Position lamps under a drone's arms shine down through small windows; this is the window. Datum, in mm: the outer face of the arm's cover, z inward, centred on the opening.

- Opening in the cover: 4.8 x 6.8 with 1 mm corners; the cover is 1.1 thick.
- Behind it lies a lamp board, 6.4 x 9.0 x 0.8, with an LED and a resistor on the side toward the window. The window carries this board.
- Room behind the cover: 7.5 along the arm, 10 across it. Over the lamp board's two ends it is 3.3 deep from the datum, up to gussets in the arm.
- It must let the light out, keep dust from the lamp and not stand proud of the cover.
- Sunlight and outdoor air, 0 to 40 °C.
- 120,000 a year.

Clear polycarbonate lets the light through and stands knocks from below. It must be a UV-stabilised grade, as the plain one yellows in sunlight. At this number it is injection moulded, in a polished cavity.

The window itself is a block of 4.7 x 6.7 mm, as thick as the cover, so it ends flush outside with 0.05 mm of play all round. Behind it a flange of 6.4 x 9.0 mm rests on the cover's inner face. It overlaps the opening by 0.8 mm on two sides and 1.1 mm on the others, which is the ledge for the glue.

The flange has the lamp board's outline, so the board is glued straight onto its back and needs no holder. A pocket, 1.15 mm deep and about 3.8 x 5.8 mm, makes room for the LED and its resistor. It leaves 1.15 mm of clear plastic in front of them.

The pocket's length is set by the neck round its floor, which lies only 0.05 mm from the plane where flange and block meet. At 5.8 mm the two join through 0.5 mm of plastic all round. A pocket of 6.6 mm would leave only 0.1 mm at its two ends. So thin a neck may not fill in the mould, and can crack and let dust in. The lamp board's designer is asked to keep the LED and its resistor within the middle 5.5 mm of the board's length, so that they clear the pocket's ends.

The model, in CadQuery:

```python
"""Arm lens."""

import cadquery as cq


def oblong(width, length, radius):
    return cq.Sketch().rect(width, length).vertices().fillet(radius)


lens = cq.Workplane("XY").placeSketch(oblong(4.7, 6.7, 1)).extrude(1.1)
lens = lens.union(
    cq.Workplane("XY", origin=(0, 0, 1.1)).placeSketch(oblong(6.4, 9.0, 1)).extrude(1.2)
)

pocket = (
    cq.Workplane(cq.Plane(origin=(0, 0, 2.4), xDir=(1, 0, 0), normal=(0, 0, -1)))
    .placeSketch(oblong(3.8, 5.8, 0.6))
    .extrude(1.25, taper=2)
)
lens = lens.cut(pocket)  # leaves a neck of 0.5 all round between flange and block

result = lens
```
